Wanted: the wheel of a 30:1 worm drive in a sliding gate operator, 4,000 a year. Distances run along its axis from the worm's centre line, positive toward the gate.

- Worm: steel, polished, single start, right-handed, module 3, pitch diameter 40 mm, lead angle 4.3°, centre distance 65.13 mm.
- The wheel is slid in along its axis with the worm already in place, through a 100 mm opening.
- It turns on a 21.96 mm journal between a washer at -22.3 and a 25 mm shoulder at +7.3.
- A loose cross key, 56 × 8 mm with round ends, couples it to the shaft. The key lies at 7.5 to 14.5 and withdraws 6.1 mm. Nothing else keeps it from sliding out lengthwise.
- 18 Nm in both directions.
- Oil bath, from -20 °C to hot running.

Because the wheel slides past the worm, its 30 helical teeth have no throat and touch the worm at a spot. Cast, heat-stabilised nylon gives there and spreads the load. The tooth roots see 399 N / (24 × 3 × 0.36) = 15 MPa; wear in hot oil must be tested.

The key sits 4.5 mm deep in a slot. Its flanks press at about 10 MPa: 486 N on 11 × 4.5 mm at each end. Withdrawn, the key turns in a cup of 57 mm bore, whose wall keeps it from sliding out endways.

Nylon moves with temperature. The 22.2 mm bore has 0.24 mm of play, of which frost takes about 0.07 mm, and the hub is left end play to grow in hot oil.

The wheel is turned from bar, slotted and hobbed. Hub and cup stay below the 82.8 mm root diameter, so the hob runs out freely.

The model, in CadQuery:

```python
"""Worm wheel. Helical teeth without a throat, so that it slides into mesh along its axis. They are nylon, which gives: at 18 N m the worm presses on them with 100 MPa at most, within their elastic range."""

import cadquery as cq
from math import acos, asin, atan, cos, degrees, pi, radians, sin, tan

MODULE, WHEEL_TEETH, WORM_D, BACKLASH = 3, 30, 40, 0.3
LEAD_ANGLE = degrees(asin(MODULE / WORM_D))
LEAD = pi * MODULE / cos(radians(LEAD_ANGLE))
WHEEL_D = WHEEL_TEETH * LEAD / pi
SHAFT_D = 25
WHEEL_SEAT_D = 22
WHEEL_FACE, HUB_FRONT, HUB_BACK, HUB_D, CUP_D, CUP_BORE, WHEEL_BORE = 24, -22, 22, 44, 66, 57, WHEEL_SEAT_D + 0.2  # the nylon bore stays free in frost
KEY_W = 8
CROSS_KEY_L = 56
KEY_Y = 7.5
WHEEL_SLOT, SLOT_FLOOR = (CROSS_KEY_L + 0.6, KEY_W + 0.2), KEY_Y - 0.3


def cylinder(d, bottom, top):
    return cq.Workplane("XY", origin=(0, 0, bottom)).circle(d / 2).extrude(top - bottom)


def turned(profile):
    """Revolves a profile of (diameter, z) about z."""
    return cq.Workplane("XZ").polyline([(d / 2, z) for d, z in profile]).close().revolve(360, (0, 0, 0), (0, 1, 0))


def toothed(plane, module, teeth, shift, backlash, helix=0):
    """The outline of an involute gear, with a tooth on +x."""
    r, angle = module * teeth / 2 / cos(radians(helix)), atan(tan(radians(20)) / cos(radians(helix)))
    base, tip, root = r * cos(angle), r + module * (1 + shift), r - module * (1.25 - shift)
    involute = lambda a: tan(a) - a
    half = (pi / 2 + 2 * shift * tan(radians(20))) / teeth - backlash / 2 / r + involute(angle)
    start = max(base, root + 0.1)
    flank = [(q, half - involute(acos(base / q))) for q in (start + (tip - start) * (k / 6) ** 1.5 for k in range(7))]
    outline = plane.moveTo(root * cos(flank[0][1]), -root * sin(flank[0][1]))
    for k in range(teeth):
        at = lambda q, a: (q * cos(a + 2 * pi * k / teeth), q * sin(a + 2 * pi * k / teeth))
        outline = (
            outline.lineTo(*at(start, -flank[0][1]))
            .spline([at(q, -a) for q, a in flank[1:]], includeCurrent=True)
            .threePointArc(at(tip, 0), at(tip, flank[-1][1]))
            .spline([at(q, a) for q, a in flank[-2::-1]], includeCurrent=True)
            .lineTo(*at(root, flank[0][1]))
            .threePointArc(at(root, pi / teeth), at(root, 2 * pi / teeth - flank[0][1]))
        )
    return outline.close()


def wheel_profile():
    tip, half = WHEEL_D + 2 * MODULE, WHEEL_FACE / 2
    return [(HUB_D - 2, HUB_FRONT), (HUB_D, HUB_FRONT + 1), (HUB_D, -half), (tip - 2, -half), (tip, 1 - half), (tip, half - 1), (tip - 2, half),
            (CUP_D, half), (CUP_D, HUB_BACK - 1), (CUP_D - 2, HUB_BACK)]


twist = 360 * WHEEL_FACE * tan(radians(LEAD_ANGLE)) / (pi * WHEEL_D)
teeth = (
    toothed(cq.Workplane("XY", origin=(0, 0, -WHEEL_FACE / 2)), MODULE, WHEEL_TEETH, 0, BACKLASH, LEAD_ANGLE)
    .twistExtrude(WHEEL_FACE, twist)
    .rotate((0, 0, 0), (0, 0, 1), -twist / 2)
)
slot = cq.Workplane("XY", origin=(0, 0, SLOT_FLOOR)).slot2D(*WHEEL_SLOT).extrude(WHEEL_FACE / 2)
wheel = (
    teeth.union(cylinder(CUP_D + 2, HUB_FRONT, HUB_BACK))
    .intersect(turned([(0, HUB_FRONT), *[(d + 0.02, z) for d, z in wheel_profile()], (0, HUB_BACK)]))
    .cut(cylinder(WHEEL_BORE, HUB_FRONT, HUB_BACK))
    .cut(cylinder(CUP_BORE, WHEEL_FACE / 2, HUB_BACK))
    .cut(cylinder(SHAFT_D + 1, SLOT_FLOOR, HUB_BACK))
    .cut(slot)
)

result = wheel
```
